Where a robot's cables rise through its hollow waist, they pass a steel tube that stands still while the deck round it turns by ±180°. Design the lining that turns with the deck and keeps the 35 mm bundle off that tube. From the deck's machined seat, the tube ends 2 mm below and has a 92 mm bore that runs on for more than 200 mm. The deck offers a flat ring, raised 6 mm above it, 120 to 163 mm across, with three M6 threads on a 144 mm circle. The bundle bends away sideways just above the deck and rubs as it twists. Water may stand on the deck. There is no load beyond the cables' own. 1,000 are needed each year.

Rubbing cables want a smooth, slippery wall, so I turn the sleeve from acetal tube; nothing here needs metal.

Its barrel is 88 mm outside, which leaves 2 mm all round inside the fixed tube, and it reaches 220 mm down. With a 78 mm bore the wall is 5 mm, and a 35 mm bundle still has ample room to twist.

The tube sets that length. Its bore ends 223 mm below the seat, so a barrel of 150 mm would leave 73 mm of steel bare, and a bundle that leans across the sleeve, 43 mm in 150 mm, would touch it about 25 mm below the barrel. At 220 mm only 3 mm stay bare, and a leaning bundle uses up about 1 mm of its 7 mm distance from the steel before the tube ends. The bore's lower edge has a 3 mm radius, because the bundle can chafe on a square one as it twists.

The bundle leaves sideways, so the bore opens from 78 to 92 mm over the top 10 mm instead of ending in a sharp edge. This mouth stands 6 mm above the flange, which keeps standing water from running in. The joint under the flange has no seal; there the raised ring keeps it out.

The flange is 160 mm across and 8 mm thick, with three 6.6 mm holes for the M6 screws.

The part in build123d (millimetres):

```python
"""Cable sleeve."""

import math
from collections import namedtuple
from build123d import *

COARSE = {3: 0.5, 4: 0.7, 5: 0.8, 6: 1, 8: 1.25, 10: 1.5, 12: 1.75, 16: 2, 20: 2.5, 24: 3}  # ISO 261
CUT = Mode.SUBTRACT
Cut = namedtuple("Cut", "kind places size depth inner reach pitch lead", defaults=(0, 0, 0, 0.8))


def polar(radius, degrees, centre=(0, 0)):
    return centre[0] + radius * math.cos(math.radians(degrees)), centre[1] + radius * math.sin(math.radians(degrees))


def lift(z):
    return Pos(0, 0, z)


def ring(place, circle, angles, first=0):
    """Places on a bolt circle: at the given angles, or so many evenly spaced."""
    angles = [first + 360 * k / angles for k in range(angles)] if isinstance(angles, int) else angles
    return [place * Pos(*polar(circle / 2, a)) for a in angles]


def tap_drill_depth(cut):
    return cut.depth + 2 * (cut.pitch or COARSE[cut.size])


def turned(outside, bore=()):
    """A solid of revolution about z from rows of (diameter, z), both with z rising."""
    low, high = outside[0][1], outside[-1][1]
    inner = [(d / 2, z) for d, z in bore]
    if not bore or bore[0][1] > low:
        inner = [(0, low), *([(0, bore[0][1])] if bore and bore[0][0] else []), *inner]
    if not bore or bore[-1][1] < high:
        inner = [*inner, *([(0, bore[-1][1])] if bore and bore[-1][0] else []), (0, high)]
    with BuildPart() as body:
        with BuildSketch(Plane.XZ):
            Polygon(*[(d / 2, z) for d, z in outside], *inner[::-1], align=None)
        revolve(axis=Axis.Z)
    return body.part


def drill_point(d):
    return d / 2 * math.tan(math.radians(20))


def machine(cuts):
    """Takes a machining table out of the piece that is being built."""
    tools = []
    for cut in cuts:
        d, deep = cut.size, cut.depth
        if cut.kind in ("pad", "slot"):
            with BuildSketch() as pad:
                RectangleRounded(*d, cut.inner - 0.01)
            tool = Solid.extrude(pad.face(), (0, 0, deep + 1))
        elif cut.kind == "face":
            tool = turned([(d, 0), (d, deep + 1)])
        elif cut.kind == "groove":
            tool = tube(d + cut.inner, d - cut.inner, -deep, 1)
        elif cut.kind == "undercut":
            tool = tube(d, 0, -deep, cut.inner - deep)
        elif cut.kind == "lead":
            tool = turned([(d - 2, -deep - 1), (d + 2 * deep, 0)])
        elif cut.kind == "rim":
            tool = turned([(d + 2, -deep - 0.5), (d + 2, 1)], [(d + 1, -deep - 0.5), (d - 2 * deep - 2, 1)])
        elif cut.kind == "bore" and cut.lead:
            tool = turned([(d, -deep), (d, -cut.lead), (d + 2 * cut.lead, 0)])
        elif cut.kind in ("bore", "recess", "ream"):
            tool = turned([(d, -deep), (d, 1)])
        elif cut.kind == "drill":
            tool = turned([(0.02, -deep - drill_point(d)), (d, -deep), (d, 2)])
        else:
            core, end = d - (cut.pitch or COARSE[d]), tap_drill_depth(cut)
            tool = turned([(0.02, -end - drill_point(core)), (core, -end), (core, -deep), (d, -deep), (d, 2)])
        tools += [tool.moved(place) for place in cut.places]
    if tools:
        add(tools, mode=CUT)


def tube(outer, inner, low, high):
    return turned([(outer, low), (outer, high)], [(inner, low), (inner, high)] if inner else ())


CABLE_SLEEVE = [(86, -220), (88, -218), (88, 0), (160, 0), (160, 8), (104, 8), (100, 14)], [(78, -220), (78, 4), (82, 10), (92, 14)]
SLEEVE_LIP = 3  # radius on the bore's lower edge, where the bundle rubs
CABLE_SLEEVE_CUTS = [Cut("drill", ring(lift(8), 144, 3, 60), 6.6, 10)]
solid = turned(*CABLE_SLEEVE)
cuts = CABLE_SLEEVE_CUTS

with BuildPart() as piece:
    add(solid)
    fillet(piece.edges().filter_by(GeomType.CIRCLE).group_by(Axis.Z)[0].sort_by(SortBy.LENGTH)[:1], SLEEVE_LIP)
    machine(cuts)

result = piece.part
```
